A drone's removable arm carries a motor pod; this kind takes anticlockwise rotors. 120 a year, used in rain.

Datum: the arm's inner end, x outward, z up, y left. It slides over a hull spigot: 41.74 mm across to x = 36, then 41.34 to its end at 46, where the arm stops. A 1 mm O-ring in a 39.7 mm groove sits at x = 41.7. Keys, 2 mm wide, span x = 1 to 9: one on top at y = 0, which sets the angle, one underneath at y = +3.5. Clockwise stations have the lower key at y = -3.5 and must refuse this arm. M3 threads for locking lie at x = 31, top and bottom.

The pod's spigot, 28.1 × 20 mm, enters the outer end at x = 232, with a lug underneath, 3 wide and 5 long. Thrust is 32 N upward at x = 272.

Inside, a wire loop 27 high and 21 wide lies at x = 100 to 138.

The arm is a stepped tube that must fit a spigot closely, so it is turned and bored from heavy 6061-T6 tube. It is 44 mm outside up to x = 135, which houses the wire loop, then tapers over 30 mm to 30 mm for the pod. Beyond the socket the wall is 0.8 mm. Where the thin part begins, stress is 32 × 107 / 522 = 7 MPa, so the diameter is there for stiffness.

The socket is bored to 41.8 mm, 0.06 over the spigot. It narrows to 41.4 mm only at the end, so the O-ring is squeezed by 15 per cent over the last 4 mm and slides freely before that. A 39 mm step stops the arm on the spigot's end.

The top notch is 2.06 mm wide and sets the angle. The lower one, at y = +3.5, is 2.4 mm wide, so it doesn't fight the first; a key at -3.5 meets solid wall. Both flare at the mouth. Two 3.4 mm holes take the locking screws, and a notch takes the pod's lug.

The model, in CadQuery:

```python
"""Anticlockwise arm."""

import cadquery as cq

M3_CLEAR = 3.4
BOND = 0.1
SOCKET_BORE = 41.8
SEAL_BORE = 41.4
STOP_BORE = 39
SEAL_LEAD = (37.5, 39)
SPIGOT_L = 46
SPIGOT_LEAD = 0.3
STOP_RUN = (47, 51)
KEY_AT = 5
KEY_W = 2
KEY_L = 8
KEY_PLAY = 0.03
CODE_Y, CODE_PLAY, FLARE = 3.5, 0.2, (2, 1)  # a second key underneath stands left or right, by the rotor's sense, and bars the other kind of arm
NOTCH_REACH = KEY_AT + (KEY_L - KEY_W) / 2 + 0.3
LOCK_AT, LOCK_SPOT_D, LOCK_SPOT = 31, 6, 0.2
ARM_D, THIN_D, ARM_WALL = 44, 30, 0.8
TAPER_AT, TAPER_L, TAPER_BLEND, ARM_L = 135, 30, 3, 232
THIN_BORE, CONE_AT, CONE_END, CONE_STEP = THIN_D - 2 * ARM_WALL, TAPER_AT - 0.2, 161, 30.2  # the cone inside ends in a small step
POD_LUG = (3, 5)
LUG_REACH = POD_LUG[1] + 0.5 - POD_LUG[0] / 2


def key_notch(y, play, height):
    """Flared at its mouth."""
    half, (long, wide) = KEY_W / 2 + play, FLARE
    plane = cq.Workplane("XY", origin=(0, y, 0))
    slot = plane.slot2D(2 * NOTCH_REACH + 2 * half, 2 * half).extrude(height)
    mouth = plane.polyline([(0, -half - wide), (long, -half), (long, half), (0, half + wide)]).close().extrude(height)
    return slot.union(mouth)


sense = 1

outside, inside, thin, c = ARM_D / 2, ARM_D / 2 - ARM_WALL, TAPER_AT + TAPER_L, SPIGOT_LEAD
wall = [
    (0, SOCKET_BORE / 2 + c), (3 * c, SOCKET_BORE / 2), (SEAL_LEAD[0], SOCKET_BORE / 2), (SEAL_LEAD[1], SEAL_BORE / 2), (SPIGOT_L, SEAL_BORE / 2),
    (SPIGOT_L, STOP_BORE / 2), (STOP_RUN[0], STOP_BORE / 2), (STOP_RUN[1], inside), (CONE_AT, inside), (CONE_END, CONE_STEP / 2), (CONE_END, THIN_BORE / 2),
    (ARM_L, THIN_BORE / 2), (ARM_L, THIN_D / 2), (thin, THIN_D / 2), (TAPER_AT, outside), (0, outside),
]
arm = (
    cq.Workplane("XY")
    .polyline(wall).close()
    .revolve(360, (0, 0, 0), (1, 0, 0))
    .edges("%CIRCLE")
    .filter(lambda e: round(e.Center().x, 3) in (TAPER_AT, thin))
    .fillet(TAPER_BLEND)
)
arm = arm.cut(key_notch(0, KEY_PLAY, ARM_D))
arm = arm.cut(key_notch(sense * CODE_Y, CODE_PLAY, -ARM_D))

lock_hole = cq.Workplane("XY").center(LOCK_AT, 0).circle(M3_CLEAR / 2).extrude(ARM_D, both=True)
lock_spot = cq.Workplane("XY", origin=(LOCK_AT, 0, outside - LOCK_SPOT)).circle(LOCK_SPOT_D / 2).extrude(1)
arm = arm.cut(lock_hole).cut(lock_spot).cut(lock_spot.mirror("XY"))

# notch for the pod's lug
lug_w = POD_LUG[0] + BOND
lug_notch = cq.Workplane("XY").center(ARM_L, 0).slot2D(2 * LUG_REACH + lug_w, lug_w).extrude(-THIN_D)
arm = arm.cut(lug_notch)

result = arm
```
